- Seals a plastic side cover to the cast forearm of a robot arm and keeps dust and oil mist off a belt, a motor and wiring.
- Casting rim: a flat band 7.5 mm wide round two arcs, R45 and R44 outside, with centres 170 mm apart.
- Cover edge: the same outer line, 2.5 mm wide, with wider pads at the screws. The cover is a PC-ABS shell, 2.5 mm thick and 12.2 mm high.
- Five M3 screws. Two are 41.25 mm from the R45 centre, at ±60° to the long axis. Three are 40.25 mm from the R44 centre, at 95°, 180° and 265°.
- Gap under the tightened cover: 0.8 mm.
- The cover comes off for service. Left and right sides of the arm are alike.
- 15 to 35 °C outside, warmer within.
- 400 a year.

The air carries oil, so I choose nitrile rubber. A flat ring cut from sheet needs no mould.

Sheet of 1 mm in a gap of 0.8 mm is squeezed by 20 %, enough to follow a milled rim where the cover holds it down. The ring stays 7.5 mm wide, but I move it 0.3 mm inward all round. Its outer edge then lies just inside the cover's edge and doesn't show as a bead.

The screw holes are 3.4 mm. Outside each hole 1.75 mm of rubber remains, and inside it 2.35 mm. The narrowest seal is between the screws, where the cover's edge presses only the outer 2.2 mm of the ring. The screws locate the gasket, so it needs no glue. Once they are out nothing holds it to the cover, so it must be caught as the cover comes off. The hole pattern is symmetrical about the long axis, so one shape turned over fits both sides.

Five screws are too few for this rubber. On each long side they leave 194 mm between screws. Squeezed by 20 %, nitrile of 60 Shore A pushes back with about 0.7 MPa, which on 2.2 mm is 1.5 N/mm, or 300 N a side. Half the cover's section has about 970 mm⁴, at 2300 MPa, and would bow by 2.5 mm even with its ends held level. Midway the 0.2 mm of squeeze would be lost, and dust and mist could get in. So I give the gasket holes for two more M3 screws on each long side, evenly spaced at about 65 mm and 3.75 mm in from the rim's outer line. A third of the span cuts the bow 81 times, to 0.03 mm. The widest gap left is the 86 mm round the R45 end, where the same sum gives about 0.1 mm and half the squeeze remains.

The four new screws lie 44 and 109 mm from the R45 centre toward the other, and 41.0 and 40.6 mm to each side of the long axis. There I ask the cover's designer for four more 3.4 mm holes, with pads and head seats like those of the five, and the forearm's designer for four more M3 threads in each rim, as deep as the five.

The model, in CadQuery:

```python
"""Forearm gasket."""

import math
import cadquery as cq

FOREARM = 420  # J3 to J5 along the J4 line
CLEAR = {3: 3.4, 4: 4.5, 5: 5.5, 6: 6.6, 8: 9, 10: 11}
FORK5 = dict(joint="J5", hub=45, tail=44, land=7.5, screw=3, at=(FOREARM, 0), tail_at=(250, 0))
TAIL_SCREWS = {"J2": (95, 141, 265), "J3": (95, 180, 265), "J5": (95, 180, 265)}  # angles of the three screws round a cover's tail; this gasket uses those of J5
SIDE_SCREWS = (-44, -109)  # two more screws on each long side keep the cover from bowing: their places along it, from the joint
GASKET_SHEET = 1


def polar(radius, angle, at=(0, 0)):
    return at[0] + radius * math.cos(math.radians(angle)), at[1] + radius * math.sin(math.radians(angle))


def hull(circles):
    (x, y, hub), (end, _, tail) = circles
    leave = 180 - math.degrees(math.acos((hub - tail) / (x - end)))
    return (
        cq.Workplane("XY")
        .moveTo(*polar(hub, -leave, (x, y)))
        .threePointArc((x + hub, y), polar(hub, leave, (x, y)))
        .lineTo(*polar(tail, leave, (end, y)))
        .threePointArc((end - tail, y), polar(tail, -leave, (end, y)))
        .close()
    )


def cover_circles(fork, inset=0):
    """A cover lies with the joint at its origin and its tail toward -x."""
    return [(0, 0, fork["hub"] - inset), (-math.dist(fork["at"], fork["tail_at"]), 0, fork["tail"] - inset)]


def cover_screws(fork):
    """The five screws round a cover's ends."""
    hub, tail = cover_circles(fork, fork["land"] / 2)
    return [polar(r, turn, (x, y)) for (x, y, r), turns in ((hub, (-60, 60)), (tail, TAIL_SCREWS[fork["joint"]])) for turn in turns]


def side_screws(fork):
    """The screws along a cover's two long sides, in the middle of the rim."""
    (_, _, hub), (end, _, tail) = cover_circles(fork, fork["land"] / 2)
    return [(x, side * (hub + (tail - hub) * x / end)) for x in SIDE_SCREWS for side in (-1, 1)]


def gasket(fork, thickness):
    opening = hull(cover_circles(fork, fork["land"] + 0.3)).extrude(thickness)
    screws = (
        cq.Workplane("XY")
        .pushPoints(cover_screws(fork) + side_screws(fork))
        .circle(CLEAR[fork["screw"]] / 2)
        .extrude(thickness)
    )
    return hull(cover_circles(fork, 0.3)).extrude(thickness).cut(opening).cut(screws)


result = gasket(FORK5, GASKET_SHEET)
```
